Design the lower bearing plate of a small clockwork, 150 a year, oiled, indoors. It lies on the floor of a case 96 mm wide (x = ±48), from y = −30.5 to 23, corners R3. Arbor shoulders stand 1.55 mm above that floor.

Interfaces (x, y in mm):
- Barrel journal 7.96, key inside: (4, 5).
- Pivots 1.16, up to 5 N sideways: (15.67, −6.67), (19.87, −18.23), (32.17, −18.23), (−8.02, 17.02), (18.72, 13.5), (−8.23, −6.81), (20.99, 5.59).
- Posts with 3.03 feet: (−7, −26), (42.6, −26.4), (41, 18), (6.95, −11.74); 2.03 foot: (−37.96, 4.73).
- Pin 1.0: (−4.6, −22).
- Tenons 3 × 2 at both side edges: y = −24.4, 16. Tenon 2 × 1 at (−44.42, 1.04), turned −24°.
- Floor screws M1.2: (±38, −24), (±38, 13).
- Screws from below, heads flush: M2 (−15.25, 15.1); 1.6 wood (−22.5, 18.6), (−28, 18.6).
- A 1.0 wire leg sliding 8.9 along y about (−15.25, −17.6).

Gears and levers share this plate, so the distances between its holes matter most. It is milled from C360 brass sheet, with all pivots bored from one zero. Steel pivots run well in this brass: 5 N on 1.16 × 1.4 mm is 3.1 MPa.

The plate is 1.5 mm thick, which leaves 0.05 under the arbors' shoulders. Its outline, 95.8 × 53.3 mm with R3 corners, clears the case by 0.1 all round.

Pivot holes are 1.2 and the barrel's is 8.0, each 0.04 over its journal. The posts' holes are 3.0 and 2.0, so their feet press in by 0.03.

Notches in the side edges take the four tenons. Each is 4.1 wide, because the cutter leaves 0.55 radii, and the 3 mm between these seats the tenon flat. The turned tenon has a 3.2 × 1.1 slot.

The wire's leg runs in a slot 1.1 wide with 10 mm between its end centres, enough for 8.9 of travel. The three screws from below are countersunk, so the plate lies flat.

CAD program (OpenSCAD, mm):

```openscad
/* Base plate. */

$fn = 96;
eps = 0.01;

CASE_W = 100;
CASE_D = 65;
WALL = 2;
INSIDE_R = 3;
PARTITION = 23;
BOTTOM_SCREWS = [for (x = [-38, 38], y = [-24, 13]) [x, y]];
PLATE_T = 1.5;
BASE_X = CASE_W / 2 - WALL - 0.1;
BASE_FRONT = -CASE_D / 2 + WALL + 0.1;
BASE_BACK = PARTITION - 0.1;
UPRIGHT_YS = [-24.4, 16];
UPRIGHT_T = 2;
UPRIGHT_TENON = 3;
PILLARS = [[-7, -26], [42.6, -26.4], [41, 18]];
PILLAR_FOOT = 3;
STUD_FOOT = 2;
MODULE = 0.3;
BARREL_TEETH = 100;
WHEEL_TEETH = 72;
PINION_TEETH = 10;
BARREL = [4, 5];
SECOND = polar(BARREL, MODULE * (BARREL_TEETH + PINION_TEETH) / 2, -45);
CRANK = polar(SECOND, MODULE * (WHEEL_TEETH + PINION_TEETH) / 2, -70);
FAN = polar(CRANK, MODULE * (WHEEL_TEETH + PINION_TEETH) / 2, 0);
HUB_JOURNAL = 8;
PIVOT = 1.2;
LEVER_CIRCLE = 17;
LEVER_ARBORS = [for (angle = [135, 30, 224, 2]) polar(BARREL, LEVER_CIRCLE, angle)];  // lift, turn, air, stop
PITCH_PIVOT = polar(BARREL, LEVER_CIRCLE, 280);
PITCH_ANCHOR = [-4.6, -22];
HOOK_PIN = 1;
FAN_CENTRE = [-20, 34.5];
FAN_STEP = 8;
BOARD_ROOT = 23.5;
BOARD_T = 3;
SPILL_AT = 11;
SPILL_POST_AT = 4.3;
BLOCK_SCREWS = [[-22.5, 18.6], [-28, 18.6]];
RESERVOIR_SPRING_AT = 17;
RESERVOIR_SPRING_L = 7;
RESERVOIR_SEAT = 0.8;
PIPE_X = -15.25;
RISER_Y = 15.1;
WIRE = 1;
PISTON_PIN = [PIPE_X, -17.6];
PISTON_TRAVEL = 10;
RESERVOIR_POST_AT = RESERVOIR_SPRING_L - RESERVOIR_SEAT + BOARD_T / 2;

POST_MORTISE = on_board(3, RESERVOIR_SPRING_AT, -RESERVOIR_POST_AT - 1);
SPILL_POST = on_board(3, SPILL_AT, -SPILL_POST_AT);

// diameter, places
BASE_HOLES = [
    [HUB_JOURNAL, [BARREL]],
    [PILLAR_FOOT, PILLARS],
    [PILLAR_FOOT, [PITCH_PIVOT]],
    [PIVOT, concat([SECOND, CRANK, FAN], LEVER_ARBORS)],
    [HOOK_PIN, [PITCH_ANCHOR]],
    [STUD_FOOT, [SPILL_POST]],
    [1.2, BOTTOM_SCREWS]
];
// diameter, head, places
SUNK_HOLES = [
    [2.2, 3.8, [[PIPE_X, RISER_Y]]],
    [1.8, 3.2, BLOCK_SCREWS]
];

function polar(centre, radius, angle) = centre + radius * [cos(angle), sin(angle)];

// Board k of the bellows' fan, from the right: X runs from its root to its tip, Y to its right-hand face.
function on_board(k, along, across) =
    let (angle = 270 - k * FAN_STEP)
    polar(polar(FAN_CENTRE, BOARD_ROOT + along, angle), across, angle + 90);

module patch(x0, x1, y0, y1, radius) {
    translate([(x0 + x1) / 2, (y0 + y1) / 2])
        offset(r = radius)
            square([abs(x1 - x0) - 2 * radius, abs(y1 - y0) - 2 * radius], center = true);
}

module rounds(d, points) {
    for (p = points)
        translate(p) circle(d = d);
}

module slot(travel, width) {
    hull()
        for (side = [-1, 1])
            translate([side * travel / 2, 0]) circle(d = width);
}

module countersink(head) {
    translate([0, 0, -eps])
        cylinder(h = head / 2 + eps, r1 = head / 2 + eps, r2 = 0);
}

module outline() {
    difference() {
        patch(-BASE_X, BASE_X, BASE_FRONT, BASE_BACK, INSIDE_R);
        for (side = [-1, 1], y = UPRIGHT_YS)
            patch(side * (BASE_X - UPRIGHT_T), side * (BASE_X + 2),
                  y - UPRIGHT_TENON / 2 - 0.55, y + UPRIGHT_TENON / 2 + 0.55, 0.55);
        translate(POST_MORTISE) rotate(-3 * FAN_STEP) slot(3.2 - 1.1, 1.1);
        // The piston rod's leg runs in this slot, so that the piston can't roll
        translate(PISTON_PIN) rotate(90) slot(PISTON_TRAVEL, WIRE + 0.1);
        for (hole = BASE_HOLES)
            rounds(hole[0], hole[1]);
        for (hole = SUNK_HOLES)
            rounds(hole[0], hole[2]);
    }
}

difference() {
    linear_extrude(PLATE_T) outline();
    for (hole = SUNK_HOLES, at = hole[2])
        translate(at) countersink(hole[1]);
}
```
